- Lower half of a wheelchair's removable battery case. The case hangs under the seat by its lid and is drawn out forward and carried in one hand.
- Datum: centre of the seam with the lid.
- Lid: 232 x 200 mm, corner radius 5 mm, wall 2.5 mm. Its inner edge has a rebate 2.7 mm deep that starts 1.2 mm in from the outside.
- Lid bosses end at the seam at x ±104, y ±88 mm, with 2.8 mm pilot holes.
- Cells: a 1.5 kg lithium pack, 170 x 150 x 41 mm. The lid leaves 22 mm above the seam at its lowest place.
- Socket in the rear wall: M16 thread, 75 mm to the left, 12 mm below the seam.
- Whole battery: about 2.2 kg.
- Rain and road spray; the case must not feed a fire.
- 10,000 a year.

Lithium cells call for a plastic that puts itself out, and a dropped case needs toughness: PC-ABS rated V0, injection moulded.

The tray is 25.5 mm deep with 2.5 mm walls. That leaves 23 mm below the seam, so the 41 mm pack has 4 mm to spare under the lid. The pack is glued to the floor. The sides have 1° of draft.

A lip 2.5 mm high and 1.1 mm thick stands in the lid's rebate, so water has no straight way in. Four 3.5 mm screws go up through 12.6 mm posts. Their heads sit deep in wells, 2.5 mm below the seam, so short screws reach the lid.

At the front the tray grows a handle: a loop of 4 mm wall, 23.5 mm high, with 24 mm of room for fingers. The socket's 16.5 mm hole is formed by a slide in the mould.

CAD program (FreeCAD, mm):

```python
"""Battery tray."""

import math

import FreeCAD as App
import Part
from FreeCAD import Vector

SIDES = (1, -1)  # left, right
SHELL = 2.5
DRAFT = 1
LIP = 2.5
LIP_INSET = 1.4
SMALL_CLEAR = 3.8
CASE = (232, 200)
CASE_HALF = 25.5
OUTLET_HOLE = 16.5
OUTLET_X = 75
OUTLET_LEVEL = -12
CASE_SCREWS = [(s * 104, t * 88) for t in SIDES for s in SIDES]


def narrowing(height):
    return height * math.tan(math.radians(DRAFT))


def polygon(points):
    corners = [Vector(x, y, 0) for x, y in points]
    return Part.makePolygon(corners + corners[:1])


def pane_core(width, length, corner):
    """Joins the centres of a pane's corner arcs."""
    x, y = width / 2 - corner, length / 2 - corner
    return polygon([(x, -y), (x, y), (-x, y), (-x, -y)])


def straight(core, radius, height):
    return Part.Face(core.makeOffset2D(radius)).extrude(Vector(0, 0, height))


def drafted(core, radius, end_radius, depth):
    """Goes down from the seam, with corner arcs that run from radius to end_radius."""
    top = core.makeOffset2D(radius)
    bottom = core.makeOffset2D(end_radius).translated(Vector(0, 0, -depth))
    return Part.makeLoft([top, bottom], True, True)


def round_bottom(solid, radius):
    bottom = min(solid.Faces, key=lambda face: face.CenterOfMass.z)
    return solid.makeFillet(radius, bottom.Edges)


case_core = pane_core(*CASE, 5)


def case_body(inset, depth):
    radius = 5 - inset
    return drafted(case_core, radius, radius - narrowing(depth), depth)


def case_shell():
    outer = round_bottom(case_body(0, CASE_HALF), 3)
    inner = round_bottom(case_body(SHELL, CASE_HALF - SHELL), 0.5)
    return outer.cut(inner)


def lip():
    """Stands on a lower shell's inner edge, in a rebate of the upper shell, and keeps rain out of their seam."""
    outer = straight(case_core, 5 - LIP_INSET, LIP)
    inner = straight(case_core, 5 - SHELL, LIP)
    return outer.cut(inner)


front = -CASE[1] / 2

grip = polygon([(34, front - 22), (48, front + 4), (-48, front + 4), (-34, front - 22)])
grip_depth = CASE_HALF - 2
handle = (
    drafted(grip, 6, 6 - narrowing(grip_depth), grip_depth)
    .cut(drafted(grip, 2, 2 + narrowing(grip_depth), grip_depth))
    .cut(straight(pane_core(CASE[0] - 3, CASE[1] - 3, 4), 4, -CASE_HALF))
)

post_height = CASE_HALF - 1
posts = [
    Part.makeCone(6.3, 6.3 - narrowing(post_height), post_height, Vector(x, y, -post_height))
    for x, y in CASE_SCREWS
]
well_depth = CASE_HALF - SHELL
screw_wells = [
    Part.makeCone(4.2, 4.2 - narrowing(well_depth), well_depth, Vector(x, y, -CASE_HALF))
    for x, y in CASE_SCREWS
]
screw_holes = [
    Part.makeCylinder(SMALL_CLEAR / 2, 4 * CASE_HALF, Vector(x, y, -2 * CASE_HALF))
    for x, y in CASE_SCREWS
]
outlet = Part.makeCylinder(
    OUTLET_HOLE / 2, 8, Vector(OUTLET_X, CASE[1] / 2 - 4, OUTLET_LEVEL), Vector(0, 1, 0)
)

bottom = handle.fuse(case_shell()).fuse(lip())
for post in posts:
    bottom = bottom.fuse(post)
for opening in screw_wells + screw_holes + [outlet]:
    bottom = bottom.cut(opening)

result = bottom.removeSplitter()
Part.show(result)
```
